Design the upper body plate of a hand-held oil filter wrench. It closes the gear space, steadies the upper ends of three jaw pivots and is where the user's hand rests.

Heights are from its underside, positions from the central axis.

- Three posts at 27 mm radius, 120° apart: 11.85 mm shoulders at height 0, each with a locating ring 7.35 mm in diameter and 1 mm high.
- An M5 countersunk screw (DIN 7991) enters each post. Its head is up to 10 mm across and 2.8 mm deep, and must not stand proud.
- A central pinion with a 20.3 mm journal ends at 3.5 mm height and turns in the plate.
- Jaw hubs of 16.8 mm radius turn underneath and should be covered.
- Under full load each jaw pushes up with about 1.9 kN, 17 mm from its post.
- Mass at most 110 g.
- Oily hands, indoor storage, 50,000 a year.

A round plate covering all three hubs would weigh about 150 g. Three lobes of 17 mm radius joined by R45 hollow flanks cover them just as well at about 93 g.

The plate is C45, 3.5 mm thick, flush with the pinion's end. Across a lobe at the screw the jaw's push gives roughly 1,900 N × 17 mm / 48 mm³ = 670 MPa, so the plate is hardened, to 44 HRC.

It is pierced, countersunk and blanked, then tumbled and blackened. The blanked edge's roll-over faces up, where the hand rests.

Each post hole is 7.5 mm, a loose fit of 0.15 mm on the ring. Its 90° countersink opens to 10.6 mm, so the largest head sits flush on a seat 1.25 mm wide, measured radially. Below it 1.95 mm of straight hole remains, enough for the 1 mm ring. The centre hole is 20.5 mm, for 0.2 mm of running play.

The model, in FreeCAD:

```python
"""Top plate."""

from math import cos, pi, radians, sin, sqrt

import FreeCAD as App
import Part
from FreeCAD import Vector

PIVOT = 27
PLATE_T, LOBE_R, FLANK_R, EDGE_R = 3.5, 17, 45, 0.45  # EDGE_R: the roll-over of the blanked edge
BEARING_D = 20.5
SCREW_D = 5
HEAD_H = 2.8
SINK_D = SCREW_D + 2 * HEAD_H
RING_HOLE = 7.5


def polar(radius, angle):
    return Vector(radius * cos(radians(angle)), radius * sin(radians(angle)), 0)


def plate_outline(flank_r):
    """Three lobes round the pivots, joined by hollow flanks."""
    far = PIVOT * cos(pi / 3) + sqrt((LOBE_R + flank_r) ** 2 - (PIVOT * sin(pi / 3)) ** 2)

    def tangent_point(lobe_angle, flank_angle):
        pivot = polar(PIVOT, lobe_angle)
        return pivot + (polar(far, flank_angle) - pivot) * (LOBE_R / (LOBE_R + flank_r))

    edges = []
    for a in (0, 120, 240):
        start = tangent_point(a, a - 60)
        middle = tangent_point(a, a + 60)
        end = tangent_point(a + 120, a + 60)
        edges.append(Part.Arc(start, polar(PIVOT + LOBE_R, a), middle).toShape())
        edges.append(Part.Arc(middle, polar(far - flank_r, a + 60), end).toShape())
    return Part.Wire(edges)


plate = Part.Face(plate_outline(FLANK_R)).extrude(Vector(0, 0, PLATE_T))
top = max(plate.Faces, key=lambda face: face.CenterOfMass.z)
plate = plate.makeFillet(EDGE_R, top.Edges)

plate = plate.cut(Part.makeCylinder(BEARING_D / 2, PLATE_T))
for a in (0, 120, 240):
    pivot = polar(PIVOT, a)
    plate = plate.cut(Part.makeCylinder(RING_HOLE / 2, PLATE_T, pivot))
    # 90 degree countersink
    sink = Part.makeCone(SINK_D / 2, 0, SINK_D / 2, pivot + Vector(0, 0, PLATE_T), Vector(0, 0, -1))
    plate = plate.cut(sink)

result = plate
Part.show(result)
```
